The rear of a robot joint, 118 mm in diameter, is closed by a cover that comes off for repair; with three on each arm, 1,500 are needed a year. Four M3 posts carry it, and their tops are the datum: they stand 50.5 mm from the axis at ±43° and ±143° from the +x side. M3 x 6 button-head screws hold it down, each with an O-ring under its head against splashes. It closes on a soft rubber rim whose sealing plane cuts the axis 16.8 mm below the datum and rises by 21.5° toward +x. The rubber's sealing bead, 112.4 to 114.4 mm in diameter, stands 0.5 mm above that plane until the cover squeezes it, and outside it a lip of 117 mm bore rises 3 to 7 mm round the cover. Boards of 108.4 mm diameter end 7 mm below the datum and wires bulge up to 5 mm above it near the middle. It meets splashes, knocks, and people who lean on it.

Knocks rule out a brittle plastic and the quantity pays for a mould, so it is injection moulded in PC-ABS with a 2 mm wall. The tool parts along the slanted rim. The sides have 1.2° of draft, and the screw notches open outward and upward, so everything draws along the axis without slides.

The rim is cut on the sealing plane and presses the rubber evenly all round. The cover is therefore deep on one side and shallow above +x.

Each screw sits at the bottom of a notch, 7 mm wide at its floor, whose wall follows it inside at 2 mm. The floor rests on the post, so a push on the cover goes into the posts and not into the boards. The heads stay below the surface. The top leans by 3.5° and has a 5 mm rounded edge for the people beside it.

The model, in FreeCAD:

```python
"""Large cap. z = 0 is the joint's output face; the datum, the posts' tops, lies at z = 144.8."""

import FreeCAD as App
import Part
from FreeCAD import Vector
from math import cos, radians, sin, tan

CLEAR = {2: 2.4, 3: 3.4, 4: 4.5, 6: 6.6, 10: 11}
CAP_WALL, CAP_DRAFT, CAP_TILT = 2, 1.2, 3.5
CAP_NOTCH = 7
CAP_SEAT = 2
WAVE_GAP = 1
WINDING_GAP = 1
BULKHEAD = 1.5
SHIM, DISC, LINING = 0.3, 2.5, 1
BRAKE_POCKET = WAVE_GAP + SHIM + DISC + LINING

# Origin: middle of the output face; +z toward the cap, +x toward the side port
barrel = 118  # diameter of housing
port_z = 72  # the port's axis above the output face
spigot_length = 12
# cap band's lower edge, housing's rim, band's upper edge: height above the port's axis, angle
slants = ((50, 23), (54, 21.5), (61, 20))
cap_top = 85.5
cap_edge = 5
posts = (50.5, 43, 143)  # radius and angles of the four posts under the cap screws
post_length = 50
web = 6  # from here on all is inside
gear = (110, 34, 102, 35)  # hat-type strain wave gear: diameter, length, screw circle, screw length
plate = 4
stator = (92, 52, 30)  # outside, bore, length

socket = spigot_length + 0.5
gear_z = socket + web
plate_z = gear_z + gear[1]
seat_z = plate_z + plate
stator_top = seat_z + 1 + stator[2]
relief_top = stator_top + WINDING_GAP
deck = relief_top + BULKHEAD + BRAKE_POCKET
post_top = deck + post_length
post_angles = [side * angle for angle in posts[1:] for side in (1, -1)]

Z = Vector(0, 0, 1)


def polar(r, angle, z=0):
    return Vector(r * cos(radians(angle)), r * sin(radians(angle)), z)


def tilted(z, angle):
    """A placement on the z axis, rising toward +x by angle."""
    return App.Placement(Vector(0, 0, z), App.Rotation(Vector(0, 1, 0), -angle))


def slant(which, lift=0):
    height, angle = slants[which]
    return tilted(port_z + height + lift, angle)


def above(place):
    """A block that holds all of the cap above the xy plane of place."""
    block = Part.makeBox(200, 200, 100, Vector(-100, -100, 0))
    return block.transformed(place.toMatrix())


def cap_body(inset=0):
    """The cap as a solid, or its inside with inset."""
    low, high = port_z - 5, port_z + cap_top + 10
    r = barrel / 2 + 0.1 - inset
    body = Part.makeCone(r, r - (high - low) * tan(radians(CAP_DRAFT)), high - low, Vector(0, 0, low))
    # the cone's seam runs up into a notch, so that it splits no face
    body = body.rotated(Vector(0, 0, 0), Z, posts[1] - 2 * inset)
    body = body.cut(above(tilted(port_z + cap_top - inset, CAP_TILT)))
    top_edge = max(body.Edges, key=lambda e: e.CenterOfMass.z)
    return body.makeFillet(cap_edge - inset, [top_edge])


def cap_notches(grow=0):
    """The four screw notches in the cap's top edge, or their walls with grow."""
    height = 15
    r = CAP_NOTCH / 2 + grow
    top_r = r + height * tan(radians(3))
    x, z = posts[0], post_top + CAP_WALL - grow

    # round inner end, then straight out through the cap's side
    end = Part.makeCone(r, top_r, height, Vector(x, 0, z), Z, 180).rotated(Vector(x, 0, z), Z, 90)
    outline = Part.makePolygon([
        Vector(x, -r, z),
        Vector(x, r, z),
        Vector(x, top_r, z + height),
        Vector(x, -top_r, z + height),
        Vector(x, -r, z),
    ])
    notch = end.fuse(Part.Face(outline).extrude(Vector(20, 0, 0))).removeSplitter()
    return [notch.rotated(Vector(0, 0, 0), Z, angle) for angle in post_angles]


def cap_outside():
    return cap_body().cut(cap_notches())


def cap_inside():
    inside = cap_body(CAP_WALL).cut(cap_notches(CAP_WALL))
    holes = [Part.makeCylinder(CLEAR[3] / 2, CAP_WALL, polar(posts[0], angle, post_top)) for angle in post_angles]
    return inside.fuse(holes)


cap = cap_outside().cut(cap_inside())
cap = cap.common(above(slant(1, CAP_SEAT)))

result = cap
Part.show(result)
```
